- Fixes a geared motor inside a split plastic housing, so that it turns a robot's forearm about its long axis.
- Datum: the motor's axis (z) and the gear head's front face.
- Gear head: 36 mm across, with a 22 mm pilot 2 mm high and four M3 threads, 6 mm deep, on a 14 mm radius at 0°, 90°, 180° and 270°.
- Housing: a machined floor lies 20 mm from the axis, parallel to it. Two M3 screws come through that floor at x = ±20 mm, 3 mm in front of the head's face, and reach in 6 mm.
- Free room in front of the head's face: once printed, 52.4 mm in x, 6.2 mm along the axis (9 mm within 18 mm of it) and 20.2 mm to the side away from the floor.
- Torque: 2.5 N m either way at stall.
- The motor must line up with a shaft that is already in its bearings.
- Warm, up to 70 °C. 150 a year.

The screws arrive at the plate's edge, so the plate must be thick enough to be tapped there. Six millimetres leaves 1.5 mm of metal each side of an M3 thread and still slides into the 6.2 mm gap. The threads are 8 mm deep for 6 mm of screw.

With the screws 40 mm apart, the stall torque pulls one of them with 2.5/0.040 = 62 N, which is little for an M3.

The plate is 52 x 40 mm. One long edge rests on the machined floor and the other faces stay free, so the plate can shift along the floor until motor and shaft line up. A 22.2 mm hole centres the gear head, and four 3.4 mm holes take its screws.

Aluminium does not creep at the motor's temperature, as a printed wall under screw heads would, and it spreads the heat. The flat shape is laser-cut, with 0.5 mm to spare on the edge that rests on the floor. A laser can leave that edge 0.1 mm out of square over its 6 mm, enough to tilt the motor against its shaft, so it is milled square, 20 mm from the middle of the 22.2 mm hole. The plate is then drilled and tapped in a jig.

CAD program (OpenSCAD, mm):

```openscad
// Motor plate. Bolts the geared motor to its housing

$fn = 96;

NEMA17_PILOT = 22;
HEAD_BOLT_R = 14;
MOTOR_PLATE = [52, 40];
MOTOR_PLATE_T = 6;
MOTOR_PLATE_BOLT_X = 20;
MOTOR_PLATE_THREAD = 8;  // two M3 threads in its far edge
CLEARANCE = 3.4;  // M3
PITCH = 0.5;  // M3
eps = 0.01;

module rounded_rectangle(size, r) {
    offset(r) square([size[0] - 2 * r, size[1] - 2 * r], center = true);
}

// A thread of that depth along z, with two pitches of drilled hole under it,
// which ends in the point of a 118 degree drill
module blind_thread(d, pitch, depth) {
    drill = d - pitch;
    bottom = depth + 2 * pitch;
    rotate_extrude()
        polygon([
            [0, -eps],
            [d / 2, -eps],
            [d / 2, depth],
            [drill / 2, depth],
            [drill / 2, bottom],
            [0, bottom + 0.3 * drill]
        ]);
}

difference() {
    linear_extrude(MOTOR_PLATE_T)
        difference() {
            rounded_rectangle(MOTOR_PLATE, 2);
            circle(NEMA17_PILOT / 2 + 0.1);
            for (a = [0, 90, 180, 270])
                rotate(a) translate([HEAD_BOLT_R, 0]) circle(CLEARANCE / 2);
        }
    for (s = [-1, 1])
        translate([s * MOTOR_PLATE_BOLT_X, MOTOR_PLATE[1] / 2, MOTOR_PLATE_T / 2])
            rotate([90, 0, 0])
                blind_thread(3, PITCH, MOTOR_PLATE_THREAD);  // M3
}
```
